- Yoke under one row of magnets in a four-pole servo rotor; three rows stand end to end, 20 mm apart.
- Datum: shaft axis and the middle of one magnet.
- Shaft seat 20.035 mm across, with one straight key for all rows, 5 mm wide and standing up to radius 12.02.
- Each row must sit 5° further round than the one before.
- Magnets: four a row, 70° arcs, inner radius 17.05 mm, 2.95 thick, 19.8 long, glued on and evenly spaced. They need to be located while the glue sets.
- About 1.1 mWb a pole over the three rows.
- Torque 2.2 N m a row; 6000 rpm; 110 °C.
- 4,500 a year, preferably all alike.

One shape can serve all three rows if it has two keyways, at 0 and 185°. The middle core uses the first. The outer ones use the second, one of them turned over, and so sit 5° to either side.

Ribs, keyways and bore all run along the axis, so the core is pressed from iron powder and sintered; only the bore is ground, to 20.02 mm for a light press. It is 34 mm across and 20 long. Four ribs, 1 mm high and 19.4° wide, leave 70.6° for each magnet, about 0.1 mm of play a side.

Both keyways lie within 5° of a magnet's middle, where the yoke carries least flux. They reach radius 12.3 mm, clear of the key, and leave 4.7 mm of steel, or 4.5 mm at their corners. Chamfers of 0.5 mm lead the core onto its seat.

The part in CadQuery (millimetres):

```python
"""Rotor core. The yoke under one row of magnets, about its middle."""

import math
import cadquery as cq

LEAD_IN = 0.5
LAMINATIONS = 120
LAMINATION_T = 0.5
STACK_L = LAMINATIONS * LAMINATION_T
SLOTS = 24
POLES = 4
SLOT_PITCH = 360 / SLOTS
CORE_D, CORE_BORE, ROTOR_PRESS, CORE_PRESS = 34, 20, 0.035, 0.015  # the shaft seat is 0.035 over 20, and the core is 0.015 tight on it
RIB_H, RIB_ARC = 1, 19.4  # between the magnets, which have 0.1 of play a side
CORE_KEYWAY_W = 5.05
CORE_KEYWAY_DEPTH = 2.3
MAGNET_ROWS = 3
MAGNET_PITCH, MAGNET_STEP = STACK_L / MAGNET_ROWS, SLOT_PITCH / MAGNET_ROWS


def polar(radius, degrees):
    return radius * math.cos(math.radians(degrees)), radius * math.sin(math.radians(degrees))


CORE_SEAT_R = (CORE_BORE + ROTOR_PRESS) / 2
CORE_BORE_R = CORE_SEAT_R - CORE_PRESS / 2
CORE_KEYWAYS = (0, 180 + MAGNET_STEP)  # the first for the middle row, the second for the outer rows, one of them turned over


def core_body():
    """The seats of four magnets, with a rib between each two."""
    rib = (
        cq.Workplane("XY")
        .polyline([(0, 0), polar(CORE_D, -RIB_ARC / 2), polar(CORE_D, RIB_ARC / 2)])
        .close()
        .extrude(MAGNET_PITCH / 2, both=True)
        .intersect(cq.Workplane("XY").circle(CORE_D / 2 + RIB_H).extrude(MAGNET_PITCH / 2, both=True))
        .edges("|Z")
        .edges(">X")
        .fillet(0.3)
    )
    body = cq.Workplane("XY").circle(CORE_D / 2).extrude(MAGNET_PITCH / 2, both=True)
    for i in range(POLES):
        body = body.union(rib.rotate((0, 0, 0), (0, 0, 1), (i + 0.5) * 360 / POLES))
    return body


core = (
    core_body()
    .faces(">Z")
    .workplane(origin=(0, 0, 0))
    .hole(2 * CORE_BORE_R)
    .edges(cq.selectors.RadiusNthSelector(1))  # the rims of the bore
    .chamfer(LEAD_IN)
)

keyway = (
    cq.Workplane("XY")
    .box(CORE_BORE / 2 + CORE_KEYWAY_DEPTH, CORE_KEYWAY_W, MAGNET_PITCH, centered=(False, True, True))
    .edges("|Z")
    .fillet(0.3)
)
for angle in CORE_KEYWAYS:
    core = core.cut(keyway.rotate((0, 0, 0), (0, 0, 1), angle))

result = core
```
